Design the rain cover that lies on top of an outdoor resistor cabinet and carries its neutral bushing, through which 400 A flows for 10 s in a fault. With the centre of the 922 x 1142 mm frame top as datum, the bushing stands 312 mm toward the door and needs the standard 74 mm tank hole for its 68 mm stem; two M12 lifting eyes pass through at 590 mm to either side into steel lugs that reach out to 605 mm and 45 mm below the roof's underside, where a spanner must get at their nuts. The wall panels' outer faces stand 469 mm out at front and rear and 579 mm at the sides, their top edges are 22 mm below the underside and must be sheltered, and 120 roofs are made a year.

Everything under the edge decides this tray. The rim is 35 mm high overall, so it hangs 33 mm below the underside. That covers the panels' top edges by 11 mm and still ends 12 mm above the bottom of the lifting lugs, so their nuts stay within reach.

Sideways the roof measures 1220 mm, which leaves 3 mm between lug and rim. From front to rear it measures 986 mm, and the rim hangs 22 mm clear of the panels, so drips fall outside them. The corner seams can stay unwelded for the same reason, since they lie outside the walls.

I choose 2 mm stainless 304. It needs no coating, and as it is practically non-magnetic it puts no iron ring round the neutral current. The blank is laser-cut with small reliefs at the corners, then its four edges are bent at 2 mm inside radius. The eye holes are 13.5 mm, 0.75 mm of play all round an M12 bolt.

The model, in FreeCAD:

```python
"""Roof."""

import math

import FreeCAD as App
import Part
from FreeCAD import Vector

EYE_Y = 590
T, BEND_R, CORNER_GAP = 2, 2, 0.2
ROOF_L = 986
ROOF_W = 1220
ROOF_RIM = 35
NEUTRAL_X = -312
TANK_HOLE = 74
M12_HOLE = 13.5
SIDES = (-1, 1)


def fold(u, s, depth, t=T, r=BEND_R):
    """Section of a flange folded down from a sheet that lies between 0 and t; its outer face is at u and looks toward s."""
    x = u - s * (r + t)
    k = math.sqrt(0.5)
    outer = Part.Arc(Vector(x, 0, t), Vector(x + s * k * (r + t), 0, k * (r + t) - r), Vector(u, 0, -r))
    inner = Part.Arc(Vector(u - s * t, 0, -r), Vector(x + s * k * r, 0, k * r - r), Vector(x, 0, 0))
    rim = Part.makePolygon([
        Vector(u, 0, -r),
        Vector(u, 0, t - depth),
        Vector(u - s * t, 0, t - depth),
        Vector(u - s * t, 0, -r),
    ])
    end = Part.makeLine(Vector(x, 0, 0), Vector(x, 0, t))
    return Part.Face(Part.Wire([outer.toShape()] + rim.Edges + [inner.toShape(), end]))


def tray(length, width, rim, t=T, r=BEND_R):
    """A sheet with four edges folded down. The corner seams and bend reliefs are left unwelded"""
    inset, relief = 2 * (r + t), t / 2
    parts = []
    for dx, dy in ((length - inset, width - inset - 2 * relief), (length - inset - 2 * relief, width - inset)):
        parts.append(Part.makeBox(dx, dy, t, Vector(-dx / 2, -dy / 2, 0)))
    for angle, across, along in ((0, length, width), (90, width, length)):
        bend_half = (along - inset) / 2 - relief
        rim_half = along / 2 - t - CORNER_GAP
        for s in SIDES:
            u = s * across / 2
            section = fold(u, s, rim, t, r).translated(Vector(0, -bend_half, 0))
            bend = section.extrude(Vector(0, 2 * bend_half, 0))
            flange = Part.makeBox(t, 2 * rim_half, rim - t - r - relief,
                                  Vector(min(u, u - s * t), -rim_half, t - rim))
            for shape in (bend, flange):
                parts.append(shape.rotated(Vector(0, 0, 0), Vector(0, 0, 1), angle))
    return parts[0].multiFuse(parts[1:]).removeSplitter()


roof = tray(ROOF_L, ROOF_W, ROOF_RIM)
holes = [Part.makeCylinder(TANK_HOLE / 2, T + 2, Vector(NEUTRAL_X, 0, -1))]
for y in (-EYE_Y, EYE_Y):
    holes.append(Part.makeCylinder(M12_HOLE / 2, T + 2, Vector(0, y, -1)))
roof = roof.cut(holes)

result = roof
Part.show(result)
```
